We need the last countershaft of a three-stage spur drive that turns a robot's wrist joints. Two go in each robot, 3,000 a year.

Measured along the shaft from the gear room's wall:
- taper roller bearings of 25 mm bore and 15 mm width sit at -15 to 0 and at 60 to 75;
- the output wheel has 77 teeth of module 3, 20°, its face at 2 to 38, its centre 141 mm away;
- the incoming wheel has a 40 mm bore at 39 to 58 and a keyway for an 8 x 7 x 16 key. It is shrunk on.

The shaft passes on 291 Nm at rated torque and 437 Nm at peak, both ways. A bearing then sees up to 12.6 kN. Everything runs in oil. Tooth flanks can't be ground after hardening, so leave play for distortion.

A centre distance of 141 mm with 77 teeth leaves a pinion of 17. Its root is 43.5 mm across. As a separate gear on a keyed 30 mm shaft it would have only about 3.5 mm of wall over the keyway, so pinion and shaft are one piece.

At peak the tooth force is 437 Nm / 25.5 mm = 17.1 kN. By Lewis that is 17,100 / (36 x 3 x 0.30) = 530 MPa at the root, which calls for a case-hardened tooth: 16MnCr5, turned, hobbed, hardened, then ground at journals and wheel seat.

- The teeth are thinned by 0.06 mm as this gear's share of the play.
- The wheel seat, 40.03 mm, lies below the tooth roots, so the hob runs out over it.
- The pinion's end face is the wheel's shoulder. The 0.032 mm shrink fit drives, and the key backs it.
- Collars of 31 mm seat the bearings. At the 25 mm journal, 12.6 kN x 7.5 mm gives 62 MPa.

The part in FreeCAD (millimetres):

```python
"""Slow shaft."""

import math

import FreeCAD as App
import Part
from FreeCAD import Vector

Z = Vector(0, 0, 1)
LIGHT_GRIP = 0.012
SHRINK = 0.0008


def shrink(d):
    return round(SHRINK * d, 3)


def polar(r, angle):
    return Vector(r * math.cos(math.radians(angle)), r * math.sin(math.radians(angle)), 0)


def line(a, b):
    return Part.LineSegment(a, b).toShape()


def arc(a, b, c):
    return Part.Arc(a, b, c).toShape()


def turned(profile):
    """A solid of revolution from corners (radius, z)."""
    # Drawn on the -x side, so that the seam falls in a tooth gap
    points = [Vector(-r, 0, z) for r, z in profile]
    return Part.Face(Part.makePolygon(points + points[:1])).revolve(Vector(0, 0, 0), Z, 360)


# Gears: module, teeth, start, end, thinning
SLOW_PINION = (3, 17, 1, 39, 0.06)
SLOW_WHEEL = (2, 84, 40, 58, 0.09)
TRAIN_SPAN = 60
JOURNAL = 25
SLOW_SEAT = 40
SHAFT_BEARING = (JOURNAL, 47, 15)
SHAFT_KEY = (8, 7, 16)  # DIN 6885: width, height, length
SLOW_KEY_AT = 49
SLOW_FIT = SLOW_SEAT + shrink(SLOW_SEAT)


def shaft(*steps, chamfer=0.6):
    """The profile of steps (d, from, to), with every outer corner broken."""
    profile = []
    for k, (d, z0, z1) in enumerate(steps):
        r = d / 2
        before = steps[k - 1][0] / 2 if k else 0
        after = steps[k + 1][0] / 2 if k + 1 < len(steps) else 0
        profile += [(r - chamfer, z0), (r, z0 + chamfer)] if r - before > chamfer else [(r, z0)]
        profile += [(r, z1 - chamfer), (r - chamfer, z1)] if r - after > chamfer else [(r, z1)]
    return profile


def blank(outside):
    return turned([*outside, (0, outside[-1][1]), (0, outside[0][1])])


def tips(gear):
    module, teeth, start, end, thinning = gear
    return module * (teeth + 2), start, end


def tooth_gaps(gear):
    """What the hob takes: 20 degree involute teeth, one of them on +x."""
    module, teeth, start, end, thinning = gear
    pitch = module * teeth / 2
    base = pitch * math.cos(math.radians(20))
    root, tip = pitch - 1.25 * module, pitch + 1.1 * module

    def involute(r):
        return math.tan(math.acos(base / r)) - math.acos(base / r)

    def half(r):
        angle = (math.pi * module / 2 - thinning) / (2 * pitch) + involute(pitch) - involute(max(r, base))
        return math.degrees(angle)

    rolls = [math.sqrt(r**2 - base**2) for r in (max(base, root), pitch, tip)]
    flank = [math.hypot(base, roll) for roll in (rolls[0], (rolls[0] + 2 * rolls[1]) / 3, rolls[1],
                                                 (rolls[1] + rolls[2]) / 2, rolls[2])]
    edges, step = [], 360 / teeth
    for k in range(teeth):
        up, down = [[polar(r, k * step + side * half(r)) for r in (root, *flank)] for side in (-1, 1)]
        edges += [
            line(up[0], up[1]),
            arc(*up[1:4]),
            arc(*up[3:6]),
            line(up[5], down[5]),
            arc(down[5], down[4], down[3]),
            arc(down[3], down[2], down[1]),
            line(down[1], down[0]),
            line(down[0], polar(root, (k + 1) * step - half(root))),
        ]
    toothed = Part.Face(Part.Wire(edges)).extrude(Z * (end - start))
    toothed.translate(Z * start)
    return Part.makeCylinder(tip + 2, end - start, Z * start).cut(toothed)


KEY_SUNK = {SHAFT_KEY: 4}


def key_shape(key, d, at):
    """A parallel key as it lies in a shaft along z, on its +x side."""
    width, height, length = key
    r, reach = width / 2, (length - width) / 2
    x, low, high = d / 2 - KEY_SUNK[key], at - reach, at + reach
    outline = Part.Wire([
        line(Vector(x, r, low), Vector(x, r, high)),
        arc(Vector(x, r, high), Vector(x, 0, high + r), Vector(x, -r, high)),
        line(Vector(x, -r, high), Vector(x, -r, low)),
        arc(Vector(x, -r, low), Vector(x, 0, low - r), Vector(x, r, low)),
    ])
    return Part.Face(outline).extrude(Vector(height, 0, 0))


JOURNALS = (
    (JOURNAL + LIGHT_GRIP, -SHAFT_BEARING[2], 0),
    (JOURNAL + LIGHT_GRIP, TRAIN_SPAN, TRAIN_SPAN + SHAFT_BEARING[2]),
)
SLOW_SHAFT = shaft(JOURNALS[0], (31, 0, SLOW_PINION[2]), tips(SLOW_PINION), (SLOW_FIT, SLOW_PINION[3], SLOW_WHEEL[3]),
                   (31, SLOW_WHEEL[3], TRAIN_SPAN), JOURNALS[1])

part = blank(SLOW_SHAFT)
part = part.cut(tooth_gaps(SLOW_PINION))
part = part.cut(key_shape(SHAFT_KEY, SLOW_SEAT, SLOW_KEY_AT))

result = part.removeSplitter()
Part.show(result)
```
